This is the moving half of the hinge that aims a lamp's shade. The datum is the pivot axis and the plane where it meets the fixed half. It turns on a fixed spigot, 10.2 mm thick where it passes the back wall, and is squeezed with 840 N between a 31 x 25 x 1 mm friction ring centred on the plane and a 25 x 18 x 1 mm ring whose outer face is 10.3 mm behind it. The shade's M10x1 nipple enters radially by 10.5 mm, 2.5 mm behind the plane; the cup over the holder seats 33 mm from the axis. The nipple must swing from 133 to 238 degrees from the fixed neck. The fixed half is a cup 33 mm across, which the moving neck must clear; its own neck reaches over this part and leaves it a radius of 17 mm. For stops, the fixed half has a 3.3 mm groove on a 10.2 mm radius, starting 1.3 mm past the plane, its end centres at 182 and 314 degrees. A 5.4 x 3.4 mm cord passes inside. The shade's weight gives 0.35 N m. 10,000 a year.

Cup, neck, wireway and stop come out of one die as a zinc casting, which is then drilled, tapped and brass plated.

The cup is 33 mm across and 10 mm deep. Its back wall has a 10.5 mm bore for the spigot, and round it a recess 25.5 mm wide and 0.7 mm deep that centres the rear ring and leaves 0.3 mm of it proud to take the pressure. The wall is still 2.3 mm thick there.

The stop is a curved lug, 2.6 mm wide at its tip, that reaches 3 mm past the meeting plane into the groove. Its end centres lie 47 and 78 degrees from the neck, which gives the 105 degrees of swing asked for. A thicker root, 4 mm wide, ties it to floor and wall.

The cord's passage through the neck narrows to about 8 x 4.9 mm under a roof that keeps the cord away from the friction ring. A set screw through the neck locks the nipple.

The part in OpenSCAD (millimetres):

```openscad
// Shade drum.

$fn = 96;
EPS = 0.01;

THREAD = 10;
PITCH = 1;
ENGAGE = 10.5;  // depth of the nipple in the neck
// two cups, with a hairline seam so that they can turn
DRUM_R = 16.5;
DRUM_W = 10;
NECK_L = 33;
NECK_END = 8.5;
NECK_Z = 2.5;  // each neck stands so far toward its own cup, whose wall closes all round the wireway
FLOOR_Z = 7;
WALL_R = 12;
RIM_Z = 0.15;
DRAFT = 1;
PLAY = 0.5;   // in the fits of the castings
CLEAR = 0.8;  // between faces that the clamp must not close
RING_D = 31;
RING_T = 1;
FACING_D = 25;
FACING_SUNK = 0.7;

// corners of the turned profiles: [radius, height, fillet]
DRUM = [[0, 0], [DRUM_R, 0], [DRUM_R, NECK_Z], [DRUM_R - 0.2, DRUM_W, 1.5], [0, DRUM_W]];
ROOM = [[0, FLOOR_Z], [WALL_R - 0.2, FLOOR_Z, 0.5], [WALL_R, RING_T / 2, 0.5], [(RING_D + PLAY) / 2, RING_T / 2],
        [(RING_D + PLAY) / 2, RIM_Z], [DRUM_R + PLAY, RIM_Z], [DRUM_R + PLAY + 0.25, -DRUM_W], [0, -DRUM_W]];
NECK = [[0, 14], [7, 14], [7, 25, 5], [10.5, 28.5, 1], [10.5, 31, 1], [NECK_END, 31.8, 0.5], [NECK_END, NECK_L], [0, NECK_L]];

// cored wireway, 8 x 4.9 under a roof that keeps the cord off ring and other cup
WAY_D = 8.9;
WAY_END = 9;
ROOF_Z = 1.6;
// the cord turns out of the wireway round this bead
BEAD_R = 1.8;
BEAD_X = 11.3;
BEAD_Y = 5.6;
TAP_DEPTH = ENGAGE + 1.5 * PITCH;
DRILL_DEPTH = ENGAGE + 3 * PITCH;
SET_X = 29.5;
SET_D = 3;
SPIGOT_D = 10;
GROOVE_R = 10.2;
GROOVE_W = 3.3;
GROOVE_ENDS = [182, 314];
LUG_W = 2.6;
LUG_ROOT = 4;
LUG_Z = -3;
ARM_ANGLE = 22;
SHADE_ANGLE = 20;
TILT = [-45, 60];
SHADE_TURN = 180 - ARM_ANGLE + SHADE_ANGLE;

function xy(corner) = [corner[0], corner[1]];
function unit(v) = v / norm(v);

// Points of the fillet at corner p, between unit vectors u and v to its neighbours.
function fillet(p, u, v, radius) =
    let (
        half = acos(u * v) / 2,
        w = unit(u + v),
        centre = p + w * radius / sin(half),
        middle = atan2(-w[1], -w[0]),
        swing = sign(cross(u, v)) * (90 - half),
        steps = max(2, ceil($fn * (180 - 2 * half) / 360))
    )
    [for (i = [0:steps])
        let (angle = middle + swing * (1 - 2 * i / steps))
        centre + radius * [cos(angle), sin(angle)]];

// The points of the face inside the corners.
function outline(corners) =
    let (n = len(corners))
    [for (i = [0:n - 1])
        let (
            c = corners[i],
            p = xy(c),
            before = xy(corners[(i + n - 1) % n]),
            after = xy(corners[(i + 1) % n])
        )
        each (len(c) > 2 ? fillet(p, unit(before - p), unit(after - p), c[2]) : [p])];

module turned(corners) {
    rotate_extrude() polygon(outline(corners));
}

module along_x() {
    rotate([0, 90, 0]) children();
}

// The inside of a swivel cup, and the space in which the other cup turns.
module room() {
    difference() {
        turned(ROOM);
        translate([BEAD_X, -BEAD_Y, ROOF_Z])
            cylinder(h = FLOOR_Z, r1 = BEAD_R, r2 = BEAD_R + FLOOR_Z * tan(DRAFT));
    }
}

// The cored bore of the neck; past the nipple's thread it lies within its own cup.
module wireway() {
    start = NECK_L - DRILL_DEPTH;
    length = NECK_L - WAY_END;
    difference() {
        translate([WAY_END, 0, NECK_Z])
            along_x()
                cylinder(h = length + EPS, r1 = WAY_D / 2 - length * tan(DRAFT), r2 = WAY_D / 2);
        rotate([90, 0, 0])
            linear_extrude(2 * WAY_D, center = true)
                polygon([[0, -DRUM_W], [start, -DRUM_W], [start, ROOF_Z - 0.1], [0, ROOF_Z + 0.25]]);
    }
}

// A cup on one side of z = 0, whose neck reaches over the other cup.
module swivel_cup() {
    difference() {
        union() {
            turned(DRUM);
            translate([0, 0, NECK_Z]) along_x() turned(NECK);
        }
        wireway();
        room();
    }
}

// A round-ended bar along the stop's groove, from z into the floor, widening with the draft.
module arc_slot(z, start, end, width) {
    height = FLOOR_Z - z + EPS;
    foot = width / 2;
    top = foot + height * tan(DRAFT);
    translate([0, 0, z]) {
        rotate(start)
            rotate_extrude(angle = end - start)
                translate([GROOVE_R, 0])
                    polygon([[-foot, 0], [foot, 0], [top, height], [-top, height]]);
        for (angle = [start, end])
            rotate(angle)
                translate([GROOVE_R, 0, 0])
                    cylinder(h = height, r1 = foot, r2 = top);
    }
}

module drum_casting(turn, travel) {
    slack = (GROOVE_W - LUG_W) / 2 / GROOVE_R * 180 / PI;
    lug_start = GROOVE_ENDS[0] - slack - turn - travel[0];
    lug_end = GROOVE_ENDS[1] + slack - turn - travel[1];
    difference() {
        swivel_cup();
        cylinder(h = DRUM_W + EPS, d = SPIGOT_D + PLAY);
        translate([0, 0, DRUM_W - FACING_SUNK])
            cylinder(h = FACING_SUNK + EPS, d = FACING_D + PLAY);
    }
    // the stop lug, on a root that joins floor and wall
    arc_slot(RING_T / 2 + CLEAR, lug_start, lug_end, LUG_ROOT);
    arc_slot(LUG_Z, lug_start, lug_end, LUG_W);
}

module hole() {
    r = (THREAD - PITCH) / 2;
    turned([[0, EPS], [THREAD / 2, EPS], [THREAD / 2, -TAP_DEPTH], [r, -TAP_DEPTH],
            [r, -DRILL_DEPTH], [0, -DRILL_DEPTH - 0.6 * r]]);
}

module set_hole() {
    translate([SET_X, 0, NECK_Z]) cylinder(h = DRUM_R, d = SET_D);
}

difference() {
    drum_casting(SHADE_TURN, TILT);
    translate([NECK_L, 0, NECK_Z]) along_x() hole();
    set_hole();
}
```
